Lead engineer to designer: the spread of a toy hand's thumb needs a detent between its base and a notched wheel.

Datum is the axis of two 4.1 mm pegs on the base, which taper to 3.9 mm at their ends. They face each other and almost meet in the middle; their shoulders are 15.3 mm apart. The wheel's centre lies 19.5 mm behind the pegs and 0.4 mm above them. Its rim has a radius of 14.5 mm and is 15 mm wide, with V notches 0.75 mm deep every 10°. The detent is to act on the rim 54° below straight ahead of the wheel's centre. A flat face of the base, 13 mm wide, stands 5.5 mm ahead of the pegs, from about 1 to 13 mm below them, and can take a reaction. From the middle plane it leans 2.6° toward the pegs on either side.

It should hold 2 N m, the moment of a firm grip, and give way above that without damage. The child moves it by hand, indoors. One a thumb, 100,000 a year.

Holding 2 N m at a radius of 14.5 mm means 138 N along the rim, so the spring must be stout and wide. A moulded ABS leaf fills the 15.3 mm between the shoulders almost completely and saves a bought spring.

It is an angled lever. The eye slips over both pegs. One arm runs 16 mm to the rim and ends in a V-shaped pawl. The other runs 10 mm down to a rounded tail that rests against the base's flat face, so the leaf can't turn away and has to bend.

The leaf tapers from 3.2 mm at the eye to about 1.5 mm at the pawl, which spreads the bending. To leave a notch it lifts 0.7 mm over a free length of 12.5 mm: 1.5 × 3.2 × 0.7 / 12.5² = 2.2% strain at most. The holding moment depends on friction at the flanks and is to be tested. The mould parts in the middle plane, with a core from each side for the eye.

The pawl's flanks run 7 mm deep on each side of the middle plane and would drag in the mould if they were straight, so they have 0.5° of draft each way. That takes 0.06 mm off each flank at the pawl's ends, so the pawl bears on a notch at its middle first. A leaf that ran straight from the pegs to the pawl would touch the rim between the two, with an overlap of 0.02 mm; its end therefore stands 0.4 mm further from the wheel, while the pawl's tip stays in the notch, which gives a gap of 0.24 mm.

CAD program (CadQuery, mm):

```python
"""Thumb click. A tapered leaf on the base's pegs, with its tail against the base's flat face. Its pawl is to hold 2 N m, a firm grip.

The part is drawn about the pegs' axis, which is Z, with the middle plane at Z = 0 and X from the pegs toward the pawl, so back and down.
PIVOT (the wheel's centre), PAWL_EYE (the pegs) and PAWL_TAIL are given in the base's own axes, X ahead and Y up.
"""

import math
import cadquery as cq

LEAF_DRAFT, TAIL_DRAFT, PAWL_DRAFT = 0.6, 2.7, 0.5  # degrees; the eye has the leaf's
CLICK = 0.6  # nominal depth of the click; the pawl reaches 0.1 deeper into the rim, and its flanks stand at 58 degrees
PIN = 4.0
PIVOT = (-43, 10.5)
PIVOT_WHEEL, PIVOT_PAWL, PAWL_EYE, PAWL_TAIL, PAWL_HALF = 14.5, -54, (-23.5, 10.1), (-19.4, 1), 7.5
LEAF_SHIFT = 0.4  # of the leaf's end, away from the wheel, so that its side clears the rim by 0.24


def polar(radius, angle, origin=(0, 0)):
    return origin[0] + radius * math.cos(math.radians(angle)), origin[1] + radius * math.sin(math.radians(angle))


def heading(a, b):
    return math.degrees(math.atan2(b[1] - a[1], b[0] - a[0]))


def place(point, angle=0):
    return cq.Location((*point, 0), (0, 0, 1), angle)


def symmetric(*corners):
    """The closed outline's points, whose upper half these corners give."""
    return [*corners, *((x, -y) for x, y in corners[::-1])]


PAWL_TIP = polar(PIVOT_WHEEL + 1.6, PIVOT_PAWL, PIVOT)
PAWL = place(PAWL_EYE, heading(PAWL_EYE, PAWL_TIP))

length, tail = math.dist(PAWL_EYE, PAWL_TIP), (PAWL.inverse * place(PAWL_TAIL)).toTuple()[0][:2]
reach = math.hypot(*tail)

# Each piece is the half above the mould's parting at Z = 0, and narrows upward
eye = cq.Workplane("XY").circle((PIN + 3.2) / 2).extrude(PAWL_HALF, taper=LEAF_DRAFT)
leaf = (
    cq.Workplane("XY")
    .polyline([(0, -1.6), (length + 1, LEAF_SHIFT - 0.75), (length + 1, LEAF_SHIFT + 0.75), (0, 1.6)])
    .close()
    .extrude(PAWL_HALF, taper=LEAF_DRAFT)
)
tail_arm = (
    cq.Workplane("XY")
    .transformed(rotate=(0, 0, heading((0, 0), tail)))
    .polyline(symmetric((0, 2.4), (reach, 1.3)))
    .close()
    .extrude(6, taper=TAIL_DRAFT)
    .moveTo(reach, 0)
    .circle(2.76 / 2)
    .extrude(6, taper=TAIL_DRAFT)
)
pawl = (
    cq.Workplane(cq.Plane(PAWL.inverse * place(PIVOT, PIVOT_PAWL)))
    .polyline(symmetric((PIVOT_WHEEL - CLICK - 0.1, 0.15), (PIVOT_WHEEL + 0.1, 0.65), (PIVOT_WHEEL + 1.8, 0.9)))  # its root ends inside the leaf
    .close()
    .extrude(PAWL_HALF - 0.5, taper=PAWL_DRAFT)
)
# The bore narrows from its mouth down to the parting
bore = (
    cq.Workplane(cq.Plane((0, 0, PAWL_HALF + 0.1), (1, 0, 0), (0, 0, -1)))
    .circle((PIN + 0.2) / 2)
    .extrude(PAWL_HALF + 0.1, taper=LEAF_DRAFT)
)

click = eye.union(leaf).union(tail_arm).union(pawl).cut(bore)

result = click.mirror("XY", union=True)
```
